A lift-out water pan, holding up to 12 kg of stones and water, needs a fixed vessel round it that passes heat inward from a 60 mm wide belt clamped round the outside, at up to 350 °C. Taking the middle of the housing's top edge as datum, the housing is an oval of 378 × 270 mm (end radius 106, side radius 239.3) with a 6 mm inward flange to hang from; the pan's wall is the same oval 25 mm further in at 1.6 mm above the datum, leans inward by 5° going down, and ends in a flat floor at 104.6 mm below it. Four supports meet the vessel's underside 107 mm below the datum, and a temperature sensor under its middle must follow the water, so the pan has to touch there whether full or empty. We make 30,000 a year, and water will be spilt into it.

Heat has to cross from vessel to pan, so the wall follows the pan's 5° lean and stays 1.5 mm away, or 1.2 mm once both are enamelled. A wider gap would insulate, and the lean frees the pan as soon as it rises.

It is drawn from 0.6 mm DC01 steel and enamelled after the supports are welded on. Enamel stands the heat and the spills, and its black surface radiates well. The floor's outer corner has a 10 mm radius for drawing.

In the middle of the floor a 90 mm boss rises 1.8 mm. The pan stands on it alone when empty, over the sensor. Under load the floor springs down until the pan's ledge rests on the flange too.

The flange covers the housing's top edge, and a short skirt turns down outside it with 0.8 mm of play, which centres the vessel and sheds water.

The part in CadQuery (millimetres):

```python
"""Well."""

from math import atan2, cos, degrees, radians, sin, tan
import cadquery as cq

LENGTH, WIDTH, END_R = 378, 270, 106
END_X = LENGTH / 2 - END_R
SIDE_Y = (END_X**2 - (WIDTH / 2 - END_R) ** 2) / (WIDTH - 2 * END_R)
SIDE_R = WIDTH / 2 + SIDE_Y
END_ANGLE = degrees(atan2(SIDE_Y, END_X))  # half of an end arc
SHELL_PLAY = 0.8
TAPER = 5  # of well and pan, so the pan comes free as it rises
SLOPE = tan(radians(TAPER))
WELL_T, WELL_INSET, WELL_DEPTH = 0.6, 23, 107
WELL_WALL = [(55, -WELL_DEPTH), (WELL_INSET + SLOPE * WELL_DEPTH, -WELL_DEPTH, 10), (WELL_INSET, 0, 3),
             (-SHELL_PLAY, 0, 2), (-SHELL_PLAY, -4)]
BOSS_D = 90
BOSS_H = 1.8
BOSS_RAMP = 8


def oval(workplane, inset):
    """The shell's outline, moved inward."""
    x = END_X + (END_R - inset) * cos(radians(END_ANGLE))
    y = (END_R - inset) * sin(radians(END_ANGLE))
    return (
        workplane.moveTo(x, -y)
        .threePointArc((LENGTH / 2 - inset, 0), (x, y))
        .threePointArc((0, WIDTH / 2 - inset), (-x, y))
        .threePointArc((inset - LENGTH / 2, 0), (-x, -y))
        .threePointArc((0, inset - WIDTH / 2), (x, -y))
        .close()
    )


def sheet_section(workplane, line, thickness):
    """Bent sheet, with the metal on the right of a line of (x, y, radius)."""
    points = [cq.Vector(p[0], p[1]) for p in line]
    runs = [(q - p).normalized() for p, q in zip(points, points[1:])]
    across = [cq.Vector(run.y, -run.x) * thickness for run in runs]
    bends = []
    for i, (_, _, radius) in enumerate(line[1:-1]):
        reach = radius * tan(runs[i].getAngle(runs[i + 1]) / 2)
        bends.append((points[i + 1] - runs[i] * reach, points[i + 1] + runs[i + 1] * reach))

    section = workplane.moveTo(points[0].x, points[0].y)
    for start, end in bends:
        section = section.lineTo(start.x, start.y).tangentArcPoint(end, relative=False)
    section = section.lineTo(points[-1].x, points[-1].y)
    corner = points[-1] + across[-1]
    section = section.lineTo(corner.x, corner.y)
    for i in reversed(range(len(bends))):
        start, end = bends[i][1] + across[i + 1], bends[i][0] + across[i]
        section = section.lineTo(start.x, start.y).tangentArcPoint(end, relative=False)
    corner = points[0] + across[0]
    return section.lineTo(corner.x, corner.y).close()


def drawn(body, wall, thickness):
    """A wall carried round the four arcs of the oval."""
    arcs = [((END_X, 0), END_R, -END_ANGLE, 2 * END_ANGLE), ((0, -SIDE_Y), SIDE_R, END_ANGLE, 180 - 2 * END_ANGLE)]
    for (x, y), radius, start, angle in arcs:
        c, s = cos(radians(start)), sin(radians(start))
        plane = cq.Plane(origin=(x + radius * c, y + radius * s, 0), xDir=(-c, -s, 0), normal=(-s, c, 0))
        side = sheet_section(cq.Workplane(plane), wall, thickness).revolve(angle, (radius, 0), (radius, 1))
        body = body.union(side).union(side.rotate((0, 0, 0), (0, 0, 1), 180))
    return body


top, foot = BOSS_D / 2, BOSS_D / 2 + BOSS_RAMP
boss = [(0, BOSS_H), (top, BOSS_H, 10), (foot, 0, 10), (foot + 3, 0)]

floor = (
    oval(cq.Workplane("XY", origin=(0, 0, -WELL_DEPTH)), WELL_WALL[0][0])
    .extrude(WELL_T)
    .faces(">Z")
    .workplane(origin=(0, 0, 0))
    .hole(2 * boss[-1][0])
)
raised = sheet_section(
    cq.Workplane("XZ", origin=(0, 0, WELL_T - WELL_DEPTH)), boss, WELL_T
).revolve(360, (0, 0), (0, 1))

result = drawn(floor, WELL_WALL, WELL_T).union(raised)
```
